Everything a tabletop robot weighs, and every push on its hands, goes through this part into a stand or a harness.

Datum: the middle of the face that meets the stand.

- Stand: four M4 screws on a 40 mm square.
- Two upright arms, one at each side, with inner faces 63.6 mm apart. Their ends are flush with the datum face and 34 mm high.
- Each arm brings two M4 x 12 countersunk screws through 5 mm of metal, 11 mm above and below the middle, and a hole for a 2 mm dowel between them. All lie 4 mm ahead of the datum face.
- A cover begins 8.3 mm ahead of the datum face.
- Worst moment: 23 N m, tipping the robot forward.
- The robot may be worn, so grams count.
- 30 a year, indoors.

Tipping by 23 N m pulls on two stand screws 40 mm from the other pair: 23 / 0.04 / 2 = 290 N each. Threads in 8 mm of aluminium 6061-T6 take that easily, and 8 mm still clears the cover.

I mill it from flat bar, 63.6 x 49 mm, and drill the edges in a jig. Each edge has two M4 threads, 10 mm deep, and a dowel hole between them that fixes the arm's height.

The middle carries little, so a 42 x 41 mm window takes out half the metal, about 33 g. Its corners have a radius of 15.5 mm. Square ones would run into the stand's holes; these leave more than 3 mm beside each. The sides stay 10.8 mm wide, enough for the edge threads to end short of the window.

Black anodising protects it against sweat.

The model, in CadQuery:

```python
"""Mounting plate. Four M4 holes on a 40 mm square take the stand or the harness.
The origin lies on the axis about which the robot's waist leans, 87 mm ahead of the middle of the face that meets the stand; +y points to the stand, and +z up"""

import cadquery as cq

BOND = 0.05  # on the diameter of a machined seat for a bonded sleeve or dowel, or of a pilot
RUN = 0.8  # between links that pass each other
DOWEL_D = 2
WAIST_CHEEK = 31
YOKE_X = WAIST_CHEEK + RUN
PLATE_Y, PLATE_T, PLATE_HALF, STAND_PITCH, STAND_M = 79, 8, 24.5, 40, 4  # from the waist pitch axis
PLATE_THREAD, PLATE_DOWEL, PLATE_WINDOW = 10, 4.5, (-21, 21, -20.5, 20.5, 15.5)  # the first two are depths in the plate's edges
YOKE_M = 4
YOKE_SPOTS, YOKE_DOWEL = [(PLATE_Y + PLATE_T / 2, z) for z in (-11, 11)], (PLATE_Y + PLATE_T / 2, 0)

u0, u1, v0, v1, window_r = PLATE_WINDOW
window = (
    cq.Workplane("XZ", origin=(0, PLATE_Y, 0))
    .rect(u1 - u0, v1 - v0)
    .extrude(-PLATE_T)
    .edges("|Y")
    .fillet(window_r)
)

part = (
    cq.Workplane("XZ", origin=(0, PLATE_Y, 0))
    .rect(2 * YOKE_X, 2 * PLATE_HALF)
    .extrude(-PLATE_T)
    .edges("|Y")
    .fillet(6)
    .faces(">Y")
    .workplane(origin=(0, 0, 0))
    .rarray(STAND_PITCH, STAND_PITCH, 2, 2)
    .hole(STAND_M)
    .cut(window)
)

for s in (1, -1):
    edge = cq.Workplane("YZ", origin=(s * YOKE_X, 0, 0))
    threads = edge.pushPoints(YOKE_SPOTS).circle(YOKE_M / 2).extrude(-s * PLATE_THREAD)
    dowel = edge.pushPoints([YOKE_DOWEL]).circle((DOWEL_D + BOND) / 2).extrude(-s * PLATE_DOWEL)
    part = part.cut(threads).cut(dowel)

result = part
```
